The plugs at the rear end of a servo motor need a lid that keeps out wet grinding grit and lets two cables in from the side.

- Motor end: a flat octagon, 220 mm across, with four M5 threads on a 94 mm radius at 45° to the cable side. A rubber gasket lies under the lid.
- Under it: two plugs, each 22 x 26 mm and 30 mm high, centred 66 mm toward the cable side and 21 mm to either side. A resolver stands 12 mm high in the middle.
- Cable entry: a split frame of 84 x 36 mm with two M5 screws 72 mm apart. It needs a window of 58 x 28 mm, centred 19 mm above the lid's joint.
- Width available: 228 mm.
- IP67. People may lean tools on it.
- 4,500 a year.

Thin sheet has no depth for the threads of the cable frame's screws. I use a sand casting in A356: a round dish, 218 mm wide and 58 mm high, with a 7 mm side wall and a 5 mm roof. Inside, 53 mm of height leave 23 mm above the plugs for the leads.

On the cable side the wall thickens to about 13 mm behind a flat pad. The pad is milled for the frame, and the 58 x 28 mm window lets the leads in level with the plugs. The M5 threads are 9 mm deep.

The four cover screws run through bosses that merge with the wall, so the rim and its gasket widen there and stay unbroken. Their heads sink 8 mm into the roof, where tools don't catch them. Wet grit does collect in these open recesses, so the hex sockets must be cleaned out before a key goes in. The rim is milled flat for the gasket.

The part in CadQuery (millimetres):

```python
"""Large motor cover."""

import math
import cadquery as cq

STOCK = 3
DRAFT = 1.5
CLEAR, HEAD = 5.5, 8.5  # M5, ISO 4762
ACROSS = 220  # over the flats of the octagon
SHIELD_END, COVER_END = 262, 320
ENTRY_Z = 19
ENTRY, ENTRY_WINDOW, ENTRY_SCREWS = (84, 36, 13), (58, 28), [(-36, 0), (36, 0)]  # a split frame closes round the leads, over a window that passes their plugs

radius = 109
high = COVER_END - SHIELD_END
edge = 9
screws = 94
grip = high - 8  # of its screws
entry_x = ACROSS / 2 - 1  # the flat that takes a cable entry
wall = 5

# Skin, with the pad for the cable entry
skin = (
    cq.Workplane("XY", origin=(0, 0, -STOCK))
    .circle(radius)
    .extrude(high + STOCK, taper=DRAFT)
    .faces(">Z").edges().fillet(edge)
)
pad = (
    cq.Workplane("XY", origin=(entry_x - 17, 0, -STOCK))
    .placeSketch(cq.Sketch().rect(40, ENTRY[0] + 8).vertices().fillet(5))
    .extrude(ENTRY_Z + ENTRY[1] / 2 + 6 + STOCK - 3, taper=DRAFT)
    .faces(">Z").edges().fillet(4)
)
skin = skin.union(pad)

# Room inside
room = (
    cq.Workplane("XY", origin=(0, 0, -STOCK))
    .circle(radius - wall - 2)
    .extrude(high + STOCK - wall, taper=DRAFT)
    .faces(">Z").edges().fillet(edge - wall)
)

# Bosses under the screw heads, each opening toward the cover's edge
near, far = 8, 11
outer = math.hypot(93, 93)
lean = math.acos((near - far) / (outer - screws))
c, s = math.cos(lean), math.sin(lean)
boss = (
    cq.Workplane("XY", origin=(0, 0, -STOCK - 1))
    .moveTo(screws + near * c, near * s)
    .threePointArc((screws - near, 0), (screws + near * c, -near * s))
    .lineTo(outer + far * c, -far * s)
    .threePointArc((outer + far, 0), (outer + far * c, far * s))
    .close()
    .extrude(high + 10, taper=-3)
)
for angle in (45, 135, 225, 315):
    room = room.cut(boss.rotate((0, 0, 0), (0, 0, 1), angle))

# Thicker wall behind the cable entry, drafted toward the joint face
inside = entry_x - 14
entry_wall = (
    cq.Workplane("XZ")
    .polyline([
        (inside, high),
        (inside + 60, high),
        (inside + 60, -5),
        (inside + (high + 5) * math.tan(math.radians(DRAFT)), -5),
    ])
    .close()
    .extrude((ENTRY[0] + 18) / 2, both=True)
)
room = room.cut(entry_wall)

body = skin.cut(room)

# Joint face
body = body.cut(
    cq.Workplane("XY").rect(2 * radius + 24, 2 * radius + 16).extrude(-STOCK - 1)
)

# Screws
body = (
    body.copyWorkplane(cq.Workplane("XY", origin=(0, 0, high)))
    .polarArray(screws, 45, 360, 4)
    .cboreHole(CLEAR, HEAD + 1.5, high - grip)
)

# Cable entry pad
body = body.cut(
    cq.Workplane("YZ", origin=(entry_x, 0, ENTRY_Z))
    .rect(ENTRY[0] + 20, ENTRY[1] + 18)
    .extrude(STOCK + 1)
)

# Cable window; the cutter leaves the corners round
body = body.cut(
    cq.Workplane("YZ", origin=(entry_x - 15, 0, ENTRY_Z))
    .rect(*ENTRY_WINDOW)
    .extrude(16)
    .edges("|X").fillet(15.875 / 2)
)

# Cable entry threads, M5 x 9
thread = (
    cq.Workplane("XY", origin=(entry_x, 0, ENTRY_Z))
    .polyline([(0.2, 0), (0.2, 2.5), (-9, 2.5), (-9, 2.1), (-11.4, 2.1), (-12.66, 0)])
    .close()
    .revolve(360, (0, 0, 0), (1, 0, 0))
)
for y, z in ENTRY_SCREWS:
    body = body.cut(thread.translate((0, y, z)))

result = body
```
